Inside a linear axis's slide, a stainless cover strip (63 x 0.2 mm) has to climb over some screws. One of these parts at each end of the slide holds it up where its climb ends. The strip slides over it at up to 4 m/s, dry, and must not be scratched. 800 a year.

The strip rises 12 mm within 60 mm of length, in two equal opposite arcs, and is level at the crest. There its underside is 7.5 mm above the ledge on which the part stands. The ledge is 20 mm long from the crest outward and 64 mm wide. At the crest it ends at a wall 6.5 mm high, with 4.5 mm corner radii. A 24 mm notch cuts through the ledge's middle. Two M3 threads lie 8 mm from the wall, 18 mm either side of the middle.

The strip's own curve gives the shape. Two equal arcs over 60 mm with 12 mm of rise have a radius of (60² + 12²) ÷ (4 × 12) = 78 mm. The top follows the strip's underside with 0.05 mm to spare, at 77.85 mm, so the strip has a surface under it from the crest on. But the arc ends at a slope of 14°, and the strip steepens to 23° beyond it, so it also presses on the foot's upper edge. Left sharp, it would scrape along the strip and wear. That edge is therefore rounded to 1 mm: the rounding goes on from the arc's slope through 23°, so the strip leaves the part on a smooth surface.

Acetal slides dry on stainless steel and is softer than the strip. The part is milled from plate, with a ball mill running the arc and the foot's rounding.

It is 7.45 mm high at the crest and about 5.3 mm where the foot's rounding starts, 19 mm long. The 54 mm width just fits between the wall's corner radii, and it bridges the notch.

The M3 heads sit in 6.5 mm counterbores, 3 mm above the base. Their tops lie at least 0.6 mm under the curved surface, so the strip can't touch steel.

The part in CadQuery (millimetres):

```python
"""Strip ramp. X runs outward from the crest; it stands on z = 0."""

import math
import cadquery as cq

CLEAR = {3: 3.4, 4: 4.5, 5: 5.5, 6: 6.6, 10: 11.0}
COUNTERBORE = {3: (6.5, 3.5), 5: (9.5, 5.5), 6: (11.0, 6.5), 10: (17.0, 10.5)}  # diameter, depth
BOOM_H = 94.0
SLIDE_L = 360.0
LEDGE_X = 120.0
LEDGE_Z = 98.5
STRIP_T = 0.2
STRIP_RUN, STRIP_RISE = SLIDE_L / 2 - LEDGE_X, 12.0  # two arcs lift it over the block screws
STRIP_R = (STRIP_RUN**2 + STRIP_RISE**2) / (4 * STRIP_RISE)
STRIP_PLAY = 0.05  # between the ramp and the strip as drawn; the real strip springs against the ramp
RAMP_L, RAMP_W, RAMP_SCREW_X, RAMP_SCREW_Y, RAMP_SEAT = 19.0, 54.0, 8.0, 18.0, 3.0
RAMP_FOOT_R = 1.0  # the strip leaves over the foot's upper edge, steeper than the arc ends

RAMP_R = STRIP_R - STRIP_T / 2 - STRIP_PLAY
RAMP_H = BOOM_H + STRIP_RISE - STRIP_PLAY - LEDGE_Z


def ramp_height(x):
    return RAMP_H - RAMP_R + math.sqrt(RAMP_R**2 - x**2)


piece = (
    cq.Workplane("XZ")
    .lineTo(0, RAMP_H)
    .threePointArc((RAMP_L / 2, ramp_height(RAMP_L / 2)), (RAMP_L, ramp_height(RAMP_L)))
    .lineTo(RAMP_L, 0)
    .close()
    .extrude(RAMP_W / 2, both=True)
    .faces(">X")
    .edges(">Z")
    .fillet(RAMP_FOOT_R)
)

result = (
    piece.copyWorkplane(cq.Workplane("XY", origin=(0, 0, RAMP_H)))
    .pushPoints([(RAMP_SCREW_X, -RAMP_SCREW_Y), (RAMP_SCREW_X, RAMP_SCREW_Y)])
    .cboreHole(CLEAR[3], COUNTERBORE[3][0], RAMP_H - RAMP_SEAT)
)
```
